A hydraulic tank has a flat steel lid, 2696 x 300 mm and 4.76 mm thick, over a welded rim, and the joint between them must keep splashing mineral oil in and dust out, without pressure. Fourteen M8 screws pull the lid down until it stands 2 mm above the rim; from the middle they lie at x 0, ±530, ±1060 and ±1325, y ±132, and the rim has two openings from x 40 to 1300 on either side, 220 mm wide, through which the tank is serviced every 2000 hours. We need 300 seals a year.

The seal has to bridge long gaps between screws, up to 530 mm, and come off in one piece at each service. I choose a flat gasket of NBR, which stands mineral oil, cut by laser; no tool has to be paid for at 300 a year.

The sheet is 2.5 mm thick, so closing to 2 mm squeezes it by 20 %, but only near the screws. Solid NBR asks about 1 N/mm² for that, or 40 N per mm of land; over 530 mm this would bow the 4.76 mm lid by some 29 mm. Midway between screws the rubber therefore stays unsqueezed and takes up no waviness, and as drawn the joint can let oil out there. Before it is made, the sheet must become soft closed-cell NBR foam, 4 mm thick, that asks at most 0.035 N/mm² at 25 %; it then stays squeezed by about 0.5 mm midway in the outer long gaps, where the lid bows most. Each screw also needs a steel ring round it, 16 mm outside, 9 mm inside and 2 mm thick, in a 17 mm hole, to stop the lid at 2 mm. The rings are glued to the rim, so that the foam still comes off in one piece and no ring falls into the tank. The gasket covers the lid's whole 2696 x 300 mm outline. Two windows with 20 mm corner radii follow the rim's openings and leave a land 40 mm wide along the sides, with an 80 mm bridge in the middle, between the two centre screws.

The screw holes are 9 mm, so that the rubber slips over M8 screws without being dragged. Between hole and window 17.5 mm of rubber remain; the 17 mm holes for the rings will leave 13.5 mm there, and 9.5 mm to the outer edge. The model below still has the 2.5 mm sheet and the 9 mm holes.

The part in OpenSCAD (millimetres):

```openscad
// Tank gasket.

$fn = 96;

SIDES = [-1, 1];
INNER = 1350;  // half the rim's length; the gasket ends 2 short of it
TANK_Y = [840, 1140];
TANK_W = TANK_Y[1] - TANK_Y[0];
GASKET_T = 2.5;
LID_HOLES = [for (x = [-1325, -1060, -530, 0, 530, 1060, 1325], s = SIDES) [x, s * 132]];
TANK_WINDOWS = [[-1300, -40], [40, 1300]];

function span(size) = [-size / 2, size / 2];

module rectangle(us, vs, radius) {
    translate([us[0] + radius, vs[0] + radius])
        offset(r = radius)
            square([us[1] - us[0] - 2 * radius, vs[1] - vs[0] - 2 * radius]);
}

module tank_cover(t, hole, windows) {
    linear_extrude(height = t)
        difference() {
            square([2 * INNER - 4, TANK_W], center = true);
            for (p = LID_HOLES)
                translate(p) circle(d = hole);
            for (xs = windows)
                rectangle(xs, span(TANK_W - 80), 20);
        }
}

tank_cover(GASKET_T, 9, TANK_WINDOWS);
```
